A polypropylene pool-cleaner wheel needs a soft running surface that grips wet vinyl, brings the rolling diameter to 140 mm, and pushes the machine round when its side meets the pool wall. Measured along the axle from the hub's inner end, the wheel's rim is 128 mm across and runs from 11.5 to 32.5 mm with a 2.5 mm wall; inside it, a flat ring from 22 to 24.5 mm has twelve holes of 4.6 by 8 mm at a radius of 55.5 mm. Along the axle, nothing may reach beyond 44 mm: the machine is 430 mm wide, and its front hubs begin 171 mm from the middle. A cap 112 mm across snaps into the flat ring; the tread must clear it, and leave open its three hook slots, which reach out to a radius of 56.3 mm. A wheel may carry 160 N when the machine is set down; treads are made at 80,000 a year, for sun and chlorine.

At 80,000 a year, stretching and gluing rubber rings costs too much handling, so TPE is moulded straight over the finished wheel. It wraps the rim's outer edge, fills the corner down to the flat ring, and runs through the twelve holes. The tread is thus keyed against turning, even if the bond to the plastic fails. Straight keys that end flush with the ring's inner face would not keep it from slipping off outward, for the rim's taper holds the tread by only 0.3 mm. Each key therefore has a head behind the ring, 2 mm thick and 8.6 by 12 mm, which overlaps its hole by 2 mm all round.

It is 6 mm thick at the 140 mm crown and falls away toward the inner edge. Shallow notches, 1 to 1.2 mm deep, line both edges.

Six lugs stand 8.5 mm out from the side face, to 44 mm from the hub's end. They are 14 mm wide where they leave that face and 11 mm at the tip. When they touch a wall, the turning wheel walks along it and swings the machine away.

The model, in CadQuery:

```python
"""Tread."""

from math import radians, tan
import cadquery as cq

DRAFT = 1
WHEEL_R = 70
DISH_TOP = 22
RIM_R = 64
WHEEL_WALL = 2.5
ANCHORS, ANCHOR_R, ANCHOR_W, ANCHOR_L = 12, 55.5, 4.6, 8  # holes through which the tread is keyed
HEAD_LAP, HEAD_T = 2, 2  # the keys' heads behind the flat ring, which keep the tread from slipping off outward
TREAD_FROM, TREAD_TO, TREAD_LIP, TREAD_LIP_R = 11.5, 35.5, 3, 56.5
TREAD_EDGE_R = 68.3  # crowned toward its inner edge
LUGS, LUG_W, LUG_TIP_W, LUG_T, LUG_H = 6, 15, 11, 7.5, 8.5
NOTCHES, NOTCH_W, NOTCH_L, NOTCH_DEPTH = 12, 19, 7, 1.2


def slope(angle):
    return tan(radians(angle))


def turned(profile):
    """A solid of revolution about z, from a sketch in (r, z)."""
    return cq.Workplane("XZ").placeSketch(profile).revolve(360, (0, 0), (0, 1))


def outline(corners):
    return cq.Sketch().polygon([*corners, corners[0]])


def around(body, count, start=0):
    """Copies of a body, evenly turned about z."""
    return (
        cq.Workplane("XY")
        .polarArray(0, start, 360, count)
        .eachpoint(lambda loc: body.val().moved(loc))
        .combine()
    )


def rounded_rect(length, width, radius):
    return cq.Sketch().rect(length, width).vertices().fillet(radius)


FLAT_TOP = DISH_TOP + WHEEL_WALL  # outer face of the wheel's flat ring
RIM_TOP = TREAD_TO - TREAD_LIP


def anchors(height, grown=0):
    """The keys, up from the flat ring's inner face; or their heads, grown all round and down from it."""
    return (
        cq.Workplane("XY")
        .polarArray(ANCHOR_R, 180 / ANCHORS, 360, ANCHORS)
        .placeSketch(rounded_rect(ANCHOR_W + 2 * grown, ANCHOR_L + 2 * grown, 1.8 + grown))
        .extrude(height)
        .translate((0, 0, DISH_TOP))
    )


def tread_lug():
    """Stands out sideways, and turns the cleaner when it meets a wall."""
    sections = []
    for z, w, inner in ((RIM_TOP, LUG_W, WHEEL_R - LUG_T - 0.6), (TREAD_TO + LUG_H, LUG_TIP_W, WHEEL_R - LUG_T + 0.6)):
        outer = WHEEL_R - 0.75 - (z - RIM_TOP) * slope(DRAFT)
        section = rounded_rect(outer - inner, w, 1)
        sections.append(section.moved(cq.Location(((inner + outer) / 2, 0, z))))
    return cq.Workplane("XY").placeSketch(*sections).loft(ruled=True).faces(">Z").edges().fillet(0.8)


def tread_notches():
    """Shallow steps along both edges of the tread."""
    floor = WHEEL_R - NOTCH_DEPTH
    notches = cq.Workplane("XY")
    for edge, inward, end in ((TREAD_FROM - 1, 1, ">Z"), (TREAD_TO + 1, -1, "<Z")):
        inner = edge + inward * (NOTCH_L + 1)
        notch = (
            cq.Workplane("YZ", origin=(RIM_R, 0, 0))
            .polyline([
                (NOTCH_W / 2 + 1, edge),
                (NOTCH_W / 2 - 1, inner),
                (-NOTCH_W / 2 + 1, inner),
                (-NOTCH_W / 2 - 1, edge),
            ])
            .close()
            .extrude(WHEEL_R + 1 - RIM_R)
            .edges(f"|X and {end}")
            .fillet(2.5)
        )
        notches = notches.union(around(notch, NOTCHES, 180 / NOTCHES))
    core = [(0, 0), (TREAD_EDGE_R - NOTCH_DEPTH - 1.5, 0), (floor, DISH_TOP), (floor - 0.5, 2 * DISH_TOP), (0, 2 * DISH_TOP)]
    return notches.cut(turned(outline(core)))


rim = RIM_R - WHEEL_WALL
crown = [(TREAD_EDGE_R, TREAD_FROM), (WHEEL_R, DISH_TOP), (WHEEL_R - 0.3, TREAD_TO - 1.5)]
lip = [(TREAD_LIP_R + 3, TREAD_TO), (TREAD_LIP_R + 0.2, TREAD_TO), (TREAD_LIP_R, FLAT_TOP)]
on_rim = [(rim, FLAT_TOP), (rim + 0.2, RIM_TOP), (RIM_R - 0.2, RIM_TOP), (RIM_R, DISH_TOP), (RIM_R - 0.3, TREAD_FROM)]
# both edges of the crown are rounded
crown_edges = cq.selectors.BoxSelector((TREAD_EDGE_R - 0.1, TREAD_FROM - 1, -1), (WHEEL_R - 0.1, TREAD_TO, 1))
profile = outline([*crown, *lip, *on_rim]).vertices(crown_edges).fillet(1)

result = (
    turned(profile)
    .union(anchors(WHEEL_WALL + 2))
    .union(anchors(-HEAD_T, HEAD_LAP))
    .union(around(tread_lug(), LUGS))
    .cut(tread_notches())
)
```
